We need the outer skin for the sloping end bands of a round room's wall. One panel covers 20° of the circle.

At its narrow edge the wall's outside radius is 3,200 mm, and 970 mm higher it is 3,420 mm. In the top band the same panel hangs upside down. Ribs 50 mm wide run up each side seam, shared with the next panel, so each panel has half a rib to bear on. They have M5 threads 12 mm from the seam and 80 mm from each rib's end, measured on the rib's middle line. The ribs start 15 mm above the narrow edge, on a ring, so along the slope the threads lie 89 mm from the narrow edge and 81 mm from the wide one. The space behind must breathe: at least 0.05 m² of opening per panel, near the narrow edge, no gap wider than 25 mm. The room moves at up to 1 g, so keep weight down. The skin should follow the cone within 2 mm. 70 a year.

A true cone needs tapered rolling. Instead I roll each panel to a single radius of 3,394 mm, the mean for this slope, and put its four corners on the cone. Across one 20° panel the middle then lies less than 2 mm off, and plain parallel rolls do the job.

The blank is laser-cut first, with curved ends, so that it fits once rolled. It leaves 3 mm seams to its neighbours. The sheet is 5052-H32, 1.5 mm thick, about 4 kg per square metre, and the curve stiffens it between the ribs.

Nineteen upright slots of 20 × 150 mm give 0.057 m². They stand in a row at a pitch of about 52 mm, which leaves 32 mm of metal between them, and the row stops well short of the ribs.

Four 8 mm holes take the M5 screws, with 15 mm washers under the screw heads. A welded frame can be 3 mm out over the 1.1 m between two ribs, and 6 mm holes, with 0.5 mm of play at each side, would take up only 1 mm of that. The 8 mm holes give 1.5 mm of play at each side, which takes up all 3 mm and is as much as the seams allow. The panel is painted white.

CAD program (FreeCAD, mm):

```python
"""Vent panel, lying on its outer face: x runs round the wall, y up the slope from the middle of the narrow edge, z into the room."""

import math
import FreeCAD as App
import Part
from FreeCAD import Vector

SECTORS = 18
HALF = 180 / SECTORS
RIM_R, CREASE_R, BELT_R = 3200, 3420, 3500
CREASE_DZ = 670
RIM_DZ = 1640
RING_T = 15
SKIN_T, SEAM, BOND, RIB = 1.5, 3, 0.1, 50
SLOTS, SLOT_W, SLOT_L, SLOT_DZ, SLOT_SPAN = 19, 20, 150, 1325, 16.4
PANEL_SCREW_X, PANEL_SCREW_END = 12, 80
Y = Vector(0, 1, 0)
Z = Vector(0, 0, 1)
BOTH = (-1, 1)


def sin(a):
    return math.sin(math.radians(a))


def cos(a):
    return math.cos(math.radians(a))


def polar(r, a, z=0):
    return Vector(r * cos(a), r * sin(a), z)


def wall_line(depth, rim=RIM_DZ):
    """Rim and crease of the lower half of the wall as (radius, height from the belt), so deep under the outside."""
    def radius(r0, z0, r1, z1):
        slope = (r1 - r0) / (z1 - z0)
        return slope, r0 - slope * z0 - depth * math.hypot(1, slope)
    (a, b), (c, d) = radius(RIM_R, -RIM_DZ, CREASE_R, -CREASE_DZ), radius(CREASE_R, -CREASE_DZ, BELT_R, 0)
    z = (d - b) / (a - c)
    return [Vector(b - a * rim, 0, -rim), Vector(a * z + b, 0, z)]


RIB_DEPTH = SKIN_T + BOND + RIB / 2
RIB_FOOT, RIB_CREASE = wall_line(RIB_DEPTH, RIM_DZ - RING_T)
rib_way = RIB_CREASE - RIB_FOOT
rib_length = round(rib_way.Length, 2)
rib_place = App.Placement(RIB_FOOT, App.Rotation(rib_way, Y, rib_way.cross(Y), "XYZ"))

low, high = wall_line(0)
lean = math.atan2(high.x - low.x, high.z - low.z)
radius = round((low.x + high.x) / 2 / math.cos(lean))
a, b = [Vector(p.x * cos(HALF) + (radius - math.sqrt(radius ** 2 - (p.x * sin(HALF)) ** 2)) / math.cos(lean), 0, p.z) for p in (low, high)]
across, up = Vector(0, -1, 0), (b - a).normalize()
frame = App.Placement(a, App.Rotation(across, up, across.cross(up), "XYZ"))


def seen(angle, z):
    p = frame.inverse().multVec(polar(low.x + (high.x - low.x) * (z - low.z) / (high.z - low.z), angle, z))
    return Vector(p.x, p.y, 0)


edge, z0, z1 = HALF - math.degrees(SEAM / 2 / low.x), low.z + SEAM / 2, high.z - SEAM / 2
corners = [seen(edge, z0), seen(-edge, z0), seen(-edge, z1), seen(edge, z1)]
middles = [Vector(0, (z - a.z) / up.z, 0) for z in (z0, z1)]
slots = [seen(SLOT_SPAN * (k / (SLOTS - 1) - 0.5), -SLOT_DZ) for k in range(SLOTS)]

outline = Part.Wire([
    Part.Arc(corners[0], middles[0], corners[1]).toShape(),
    Part.LineSegment(corners[1], corners[2]).toShape(),
    Part.Arc(corners[2], middles[1], corners[3]).toShape(),
    Part.LineSegment(corners[3], corners[0]).toShape(),
])
blank = Part.Face(outline).extrude(Z * 200)
blank.translate(Vector(0, 0, -10))

tube = Part.makeCylinder(radius, 2400).cut(Part.makeCylinder(radius - SKIN_T, 2400))
tube.Placement = App.Placement(Vector(0, -1200, radius), App.Rotation(Vector(1, 0, 0), -90))
sheet = tube.common(blank)

cuts = [Part.makeBox(SLOT_W, SLOT_L, 200, p + Vector(-SLOT_W / 2, -SLOT_L / 2, -10)) for p in slots]

# M5 with 1.5 of play each way, for the welded frame; 15 mm washers cover them
for s in BOTH:
    place = frame.inverse() * App.Placement(Vector(0, 0, 0), App.Rotation(Z, s * HALF)) * rib_place
    inward = place.Rotation.multVec(Z)
    for x in (PANEL_SCREW_END, rib_length - PANEL_SCREW_END):
        # the row of the rib that lies under this panel
        p = place.multVec(Vector(x, -s * PANEL_SCREW_X, -RIB / 2))
        gap = (p.z - radius + math.sqrt(radius ** 2 - p.x ** 2)) * inward.z + 0.02
        cuts.append(Part.makeCylinder(8 / 2, 2 * SKIN_T + 1, p - inward * (gap + 1), inward))

result = sheet.cut(cuts)
Part.show(result)
```
